- Foot of one wall post on a router's frame. It stands on a concrete workshop floor.
- Datum: the post's inner side, at floor level.
- The post above is a rectangular tube, 152.4 deep from the datum and 101.6 wide, with 6.35 walls. A welded top beam closes its upper end.
- A hollow buttress stands against the post's outer side. At the foot it runs from 152.4 to 220 and is as wide as the post. Its two side plates are 9.53 thick and its sloping face 4.76.
- Worst load: 13 kN straight down, with the levelling feet wound back, the gantry over this post and the table full.
- Post and buttress are mild steel. Their hollow feet must be closed all round. The frame is painted.
- 360 a year.

The part has to close two hollow sections, tie their feet together and put 13 kN on concrete.

A flat S235 plate does this, laser cut to 220 x 101.6, the joint outline of post and buttress. Nothing sticks out to trip over. Less its holes, it bears on 21,700 mm², so the floor sees 0.6 MPa. The bare tube end would put over 4 MPa on a thin line.

The thickness is 9.53, the same stock as the buttress sides, so both can be cut from one sheet size.

Welding all round would seal hot air into both cavities. Two 20 mm holes let it out: one under the middle of the post, at 76.2 from the datum, and one under the buttress, at 180.4. Both lie clear of the walls above. The laser cuts them with the outline, so the plate needs no second operation before welding.

CAD program (OpenSCAD, mm):

```openscad
// Sole plate.

$fn = 96;

RIB = 9.53;
WALL_IN = 870;
TUBE_W = 152.4;
TUBE_D = 101.6;
TOE_X = 1090;
eps = 0.01;

module drill(d, points, depth) {
    for (p = points)
        translate([p[0], p[1], p[2] - eps])
            cylinder(d = d, h = depth + 2 * eps);
}

difference() {
    translate([0, -TUBE_D / 2, 0])
        cube([TOE_X - WALL_IN, TUBE_D, RIB]);
    drill(20, [[TUBE_W / 2, 0, 0], [TUBE_W + 28, 0, 0]], RIB);  // vents
}
```
